A carrying handle on a boat's bow is a bent 10 mm rod of 316 stainless. Each of its two legs passes down through an 11 mm hole in a 3 mm plastic deck and a 12 mm aluminium pad, with an M10 lock nut underneath. This part sets the leg's height and gives the nut something to pull against.

- Fixed to the rod, with its underside on the deck's top face.
- Takes the nut's clamping force, and 500 N pushed down on the leg when someone leans on the handle.
- Must not dig into the plastic, and leaves a flat face for sealant.
- Permanent salt spray.
- Two per boat, 20 a year.

It is a plain ring, laser-cut from 3 mm sheet in 316, the same steel as the rod, so it can be welded on without a corrosion couple.

The bore is 10.2 mm, which slides over the rod and leaves a gap small enough to weld. The outside is 20 mm. Over the 11 mm hole that leaves π/4 × (20² − 11²) = 219 mm² on the deck. The nut can press far harder than a hand: at a usual 30 N m it pulls about 30 / (0.2 × 0.010) = 15 kN, or 68 MPa, and the plastic yields near 40 MPa. So it is tightened only 2 N m beyond the torque that turns the lock nut on its thread. That pulls about 1 kN, and with the 500 N on top the collar presses at 1500 / 219 = 6.8 MPa, far below what the plastic takes. The flat underside spreads the sealant evenly.

Tumbling takes off the laser's burr, which would otherwise cut into the deck and into hands. Passivating waits until after welding, because the heat spoils the surface.

CAD program (build123d, mm):

```python
"""Handle collar."""

from build123d import *

HANDLE_D = 10
HANDLE_COLLAR = (20, 3)
UP, DOWN = (Align.CENTER, Align.CENTER, Align.MIN), (Align.CENTER, Align.CENTER, Align.MAX)


def holes(places, d, depth):
    """Holes that go in against each place's z."""
    with Locations(*places):
        Cylinder(d / 2, depth, align=DOWN, mode=Mode.SUBTRACT)


d = HANDLE_COLLAR[0]
bore = HANDLE_D + 0.2
length = HANDLE_COLLAR[1]

with BuildPart() as piece:
    Cylinder(d / 2, length, align=UP)
    holes([Pos(0, 0, length)], bore, length)

result = piece.part
```
